This is the left outer wall of a furnace's case, 588 mm high. y runs backward from the case's front, z up from the deck, u inward from the wall's outer face.

- Front: a 1.5 mm sheet at y = 0 to 1.5. Rear: y = 580.
- Deck: M6 screws at u = 14.5, y = 50, 260, 470.
- Top cover: M4 at u = 41.5, y = 30, 550.
- Rear cover: M4 at u = 14.5, z = 34, 294, 554.
- Slide box outside: M6 at y = 108.5, 318.5, 528.5, z = 161.5 and 318.5. It carries 54 N, half the platform, pulled out 500 mm.
- Toggle latch: M4 at y = 20.1, 38.1, z = 296; pulls forward with up to 750 N.
- Flip latch: M4 at y = 12, z = 419, 457.
- Door switch: M4 at y = 19, z = 18.5, 39.5.
- A hot shell slides in from behind; its side passes at u = 34.
- 60 a year.

The wall joins deck, covers, slide box and latches, so I fold it from one sheet of 1.5 mm DC01 with flanges at bottom, top and rear. The front edge stays plain and is welded to the front sheet.

The shell sets the rear flange. At 25 mm deep it leaves 9 mm for the shell to slide past. The bottom flange is 25 mm too. The top one is 52 mm, because the cover's screws lie 41.5 mm in. The flanges stop short of one another at the rear corners, so each folds freely.

The main loads act in the plane of the sheet, where it is stiff. The latch's 750 N on two nut seats, whose shanks fill 0.9 mm of the sheet, gives 375 / (5.4 x 0.9) = 77 MPa of bearing pressure, well below DC01's yield.

Once the shell is in, no spanner reaches behind the wall. All screws from outside, and those of both covers, therefore go into press-in nuts. Only the deck's screws pass plain 6.6 mm holes. The wall is powder-coated after welding, with threads masked.

CAD program (build123d, mm):

```python
"""Case left side."""

from build123d import *

WIDTH = 625
DEPTH = 580
HALF = WIDTH / 2
DECK_Z = 352
TOP_Z = 940
T = 1.5
LIP = 25  # flanges of base and case
CLEAR = {3: 3.4, 4: 4.5, 5: 5.5, 6: 6.6, 8: 9}  # ISO 273 medium
CLINCH = {4: (5.4, 7.9, 2), 6: (8.7, 11, 4)}  # shank, body, height
DECK_BOLTS = [(s * 298, y) for s in (-1, 1) for y in (50, 260, 470)]
CASE_H = TOP_Z - DECK_Z
TOP_LIP = 52
COVER_SCREWS = [(s * 271, k * 260) for s in (-1, 1) for k in (-1, 1)]
BACK_SCREWS = [(s * 298, z) for s in (-1, 1) for z in (-260, 0, 260)]
SLOT_Z = 592
TOGGLE_Z, HOOK_Y = 648, -17
FLIP_Z = 790
FLIP_Y = 12
FLIP_PITCH = 38
SWITCH_Z = 381
SWITCH_SCREW_Y = 19
SWITCH_PITCH = 21
BOX_L = 523
BOX_Y = DEPTH - BOX_L / 2
BOX_SCREW_YS, BOX_SCREW_Z = (-210, 0, 210), 78.5
LATCH_XB = 28  # bail's outer end, from the lever's pivot
LATCH_BAIL_T = 1.8  # thickness of the bail's strip
LATCH_HX = [-11, -29]  # screw holes, from the lever's pivot
LEFT = (-1, 0, 0)
RIGHT = (1, 0, 0)
FORE = (0, -1, 0)
DOWN = (0, 0, -1)
UP = (0, 0, 1)
SIDES = (-1, 1)
STANDING, HANGING = ((Align.CENTER, Align.CENTER, end) for end in (Align.MIN, Align.MAX))
CUT = Mode.SUBTRACT


def on(point, way, x=None):
    """A place at the point, with its z along the way."""
    return Location(Plane(point, x_dir=x, z_dir=way))


def boss(points, way, d, length, mode=Mode.ADD):
    with Locations(*[on(p, way) for p in points]):
        Cylinder(d / 2, length, align=STANDING, mode=mode)


def drill(points, way, d, depth):
    boss(points, way, d, depth, CUT)


def run(section, axis, start, end, mode=Mode.ADD):
    """Extrudes a section along an axis. It is drawn in y, z for "x"; in x, z for "y"; in x, y for "z"."""
    plane = {"x": Plane.YZ.offset(start), "y": Plane.XZ.offset(-end), "z": Plane.XY.offset(start)}[axis]
    extrude(plane * section, amount=end - start, dir=plane.z_dir, mode=mode)


def bent(points, t, r=None, centred=False):
    """Section of a bent sheet, inner radius r: the metal lies to the left of the points, or evenly about them."""
    r, points = r or t, [Vector(p) for p in points]
    ways = [(b - a).normalized() for a, b in zip(points, points[1:])]
    lefts = [Vector(-w.Y, w.X) for w in ways]
    mitres = [lefts[0], *((a + b) / (1 + a.dot(b)) for a, b in zip(lefts, lefts[1:])), lefts[-1]]
    right = [p - m * (t / 2 * centred) for p, m in zip(points, mitres)]
    left = [p + m * t for p, m in zip(right, mitres)]
    with BuildSketch() as section:
        Polygon(*right, *left[::-1], align=None)
        for k in range(1, len(points) - 1):
            inner, outer = (left, right) if lefts[k - 1].dot(ways[k]) > 0 else (right, left)
            fillet(section.vertices().sort_by_distance(outer[k])[0], r + t)
            fillet(section.vertices().sort_by_distance(inner[k])[0], r)
    return section.sketch


def pair(middle, pitch):
    return (middle - pitch / 2, middle + pitch / 2)


BOX_SCREWS = [(BOX_Y + y, SLOT_Z + s * BOX_SCREW_Z) for y in BOX_SCREW_YS for s in SIDES]
SWITCH_SCREWS = [(SWITCH_SCREW_Y, z) for z in pair(SWITCH_Z, SWITCH_PITCH)]
FLIP_SCREWS = [(FLIP_Y, z) for z in pair(FLIP_Z, FLIP_PITCH)]
TOGGLE_Y = HOOK_Y + LATCH_XB - LATCH_BAIL_T - 0.1
TOGGLE_SCREWS = [(TOGGLE_Y - x, TOGGLE_Z) for x in LATCH_HX]


def case_side():
    """The right-hand blank, about its lower front corner."""
    with BuildPart() as side:
        run(bent([(-LIP, 0), (0, 0), (0, CASE_H), (-TOP_LIP, CASE_H)], T), "y", T, DEPTH - 2 * T)
        run(bent([(0, DEPTH - LIP), (0, DEPTH), (-LIP, DEPTH)], T), "z", 2 * T + 0.5, CASE_H - 2 * T - 0.5)
        drill([(x - HALF, y, 0) for x, y in DECK_BOLTS if x > 0], UP, CLEAR[6], T)
        drill([(x - HALF, DEPTH / 2 + y, CASE_H) for x, y in COVER_SCREWS if x > 0], DOWN, CLINCH[4][0], T)
        drill([(x - HALF, DEPTH, CASE_H / 2 + z) for x, z in BACK_SCREWS if x > 0], FORE, CLINCH[4][0], T)
        drill([(0, y, z - DECK_Z) for y, z in BOX_SCREWS], LEFT, CLINCH[6][0], T)
    return side.part


with BuildPart() as side:
    add(case_side())
    mirror(about=Plane.YZ, mode=Mode.REPLACE)
    drill([(0, y, z - DECK_Z) for y, z in SWITCH_SCREWS + FLIP_SCREWS + TOGGLE_SCREWS], RIGHT, CLINCH[4][0], T)

result = side.part
```
